Latch for a drone's folding arm, worked by one hand. Datum: the arm's axis; x runs outward, y across, in mm.

- Fold axis at (0, 30). Rotor torque turns the arm about it with up to 18 N·m.
- The torque turns the arm toward +y, the way it folds. Open, the arm stops against the fork at (8.7, -9).
- Fixed steel lock pin, 8 mm, at (-14, -38), between fork cheeks 52 mm apart.
- The latch turns on a 6 mm pin at (30, -35), held in a 24 mm wide lug on the arm.
- A coil spring, 8 mm outside and 6 mm inside, pushes it outward at x = 58 with 19 N. The spring's far end sits at y = -47.
- Squeezing toward the arm releases it; 13° is available.
- A post on the arm ends at (10, -45.5).
- A safety slide with a 12 × 6 mm neck moves 8 mm outward from x = 74. A coil spring, 6 mm outside, pushes this catch back; the spring's fixed end sits in the latch at (108, -43.8).
- A proximity switch looks for metal at (-22.5, -35.5) when locked.
- Outdoors, dirty; wear must not bring play.
- 80,000 a year.

The pin lies 68 mm to the side of the fold axis, so the latch holds 18 / 0.068 = 265 N. That is light; play and wear matter more.

I die cast a channel in A380. Its two cheeks straddle the 24 mm lug and end in hooks about 6 mm thick. The hook slots are about 9.3 mm wide at the pin. Their bearing faces are milled with an 8 mm cutter and lean by 12°, so the spring draws them along the pin until all play is gone. The slots run 2.8 mm past the pin, which is the reserve for wear. The hook tips reach behind the pin, where the switch sees them.

The handle runs to x = 125. The spring's 19 N at 28 mm gives 0.53 N·m, so a squeeze near the end starts at about 6 N, plus the wedge's friction.

The 3 mm floor has a stud that centres the spring and a 20 × 6.4 mm window for the slide's neck and travel. Unlatched, the floor meets the post after 1.5 mm, about 4°, so the spring stays pressed.

The model, in CadQuery:

```python
"""Lock lever. A channel whose cheeks hook the lock pin with a self-locking wedge that takes up the play; pressing the handle toward the arm lifts them off."""

import math
import cadquery as cq

DRAFT, STOCK = 1.5, 0.5


def tan(degrees):
    return math.tan(math.radians(degrees))


LOCK_PIN = (-14, -38)
LEVER_PIN = (30, -35)
LEVER_LUG = 12
LEVER_BACK = -50
LEVER_END = 125
SPRING_X = 58
SPRING_D = 8
SPRING_WIRE = 1
HOOK_WEDGE = 12
HOOK_RUN = (9, -2.8)
LEVER_RIB = (14, 5)
CATCH_X = 72
CATCH_TRAVEL = 8
CATCH_END = 88
CATCH_NECK = (12, 6)
CATCH_FITTED = 20


def outline(points, r=0, inset=0):
    """A polygon with rounded corners, drawn in by inset."""
    points = [cq.Vector(*p) for p in points]
    if sum(a.cross(b).z for a, b in zip(points, points[1:] + points[:1])) < 0:
        points.reverse()
    bends = []
    for before, at, after in zip(points[-1:] + points, points, points[1:] + points[:1]):
        come, go = (at - before).normalized(), (after - at).normalized()
        corner = at + cq.Vector(0, 0, 1).cross(come + go) * (inset / (1 + come.dot(go)))
        turn = math.atan2(come.cross(go).z, come.dot(go))
        radius = r - math.copysign(1, turn) * inset if r else 0
        run = radius * math.tan(abs(turn) / 2)
        middle = corner + (go - come).normalized() * (math.hypot(radius, run) - radius)
        bends.append((corner - come * run, middle, corner + go * run))
    edges = []
    for bend, following in zip(bends, bends[1:] + bends[:1]):
        if r:
            edges.append(cq.Edge.makeThreePointArc(*bend))
        edges.append(cq.Edge.makeLine(bend[2], following[0]))
    return cq.Wire.assembleEdges(edges)


def prism(points, start, end, r=0, draft=DRAFT):
    """A prism drawn in x, z that runs from start to end along -y and narrows by the draft."""
    wires = [
        outline(points, r, abs(z - start) * tan(draft)).moved(cq.Location(cq.Plane.named("XZ", (0, -z, 0))))
        for z in (start, end)
    ]
    return cq.Workplane(obj=cq.Solid.makeLoft(wires, True))


def pad(length, width, start, end, at=(0, 0), **how):
    corners = [(at[0] + i * length / 2, at[1] + j * width / 2) for i, j in ((-1, -1), (1, -1), (1, 1), (-1, 1))]
    return prism(corners, start, end, **how)


def mirrored(half):
    return [*half, *[(x, -y) for x, y in reversed(half) if y]]


LEVER_FLOOR, NECK_MIDDLE = LEVER_BACK + 3, CATCH_X + 2

(pin, level), seat = LOCK_PIN, CATCH_END + CATCH_FITTED
wedge = [(pin - (4 - STOCK) / math.cos(math.radians(HOOK_WEDGE)) - y * tan(HOOK_WEDGE), level + y) for y in (5, -4)]
cheek = [(-32, LEVER_BACK - 3), (-31.6, -43), (pin - 10, -33), *wedge, (pin - 0.8, level - 6.2), (pin + 2.6, level - 6.2), (pin + 5, level - 4),
         (pin + 5.5, -34), (14, -33), (24, -28.5), (37, -28.5), (60, -37), (LEVER_END - 0.2, -42.5), (LEVER_END, LEVER_BACK - 3)]

piece = prism(mirrored([(-31, 17.2), (48, 17.2), (84, 12), (LEVER_END - 1, 12)]), -LEVER_BACK, 26, r=4)
piece = piece.intersect(cq.Workplane(obj=outline(cheek, 1.5)).toPending().extrude(20, both=True))

# ribs behind the hooks
for s in (1, -1):
    piece = piece.union(pad(46, 5, -LEVER_BACK, LEVER_RIB[1] - LEVER_BACK, (-5, s * LEVER_RIB[0]), r=2, draft=3))

channel = mirrored([(-40, 10.6), (4, 10.6), (16, LEVER_LUG + 0.1), (47, LEVER_LUG + 0.1), (83, 9), (LEVER_END - 5, 9)])
piece = piece.cut(prism(channel, -LEVER_FLOOR, 20, r=2, draft=-1))

peg_r = (SPRING_D - 2 * SPRING_WIRE - 0.4) / 2
piece = piece.union(
    cq.Workplane(obj=cq.Solid.makeCone(peg_r, peg_r - 3 * tan(8), 3, cq.Vector(SPRING_X, LEVER_FLOOR, 0), cq.Vector(0, 1, 0)))
)

# pocket of the catch's spring
pocket = mirrored([(seat - 0.15, 3.2), (seat - 9, 3.2), (seat - 9, 5.6), (seat + 2.6, 5.6)])
piece = piece.union(prism(pocket, -LEVER_FLOOR, -LEVER_FLOOR - 5.5))

piece = piece.cut(
    pad(CATCH_NECK[0] + CATCH_TRAVEL, CATCH_NECK[1] + 0.4, -LEVER_BACK, -LEVER_FLOOR, (NECK_MIDDLE + CATCH_TRAVEL / 2, 0), r=1, draft=-2)
)

# milled slot; the pin has 2.8 to go as the faces wear
hook_cut = (
    cq.Workplane("XY")
    .center(*LOCK_PIN)
    .transformed(rotate=(0, 0, 90 + HOOK_WEDGE))
    .center(sum(HOOK_RUN) / 2, 0)
    .slot2D(HOOK_RUN[0] - HOOK_RUN[1] + 8, 8)
    .extrude(20, both=True)
)
lever_hole = cq.Workplane("XY").center(*LEVER_PIN).circle(6.1 / 2).extrude(20, both=True)

result = piece.cut(hook_cut).cut(lever_hole)
```
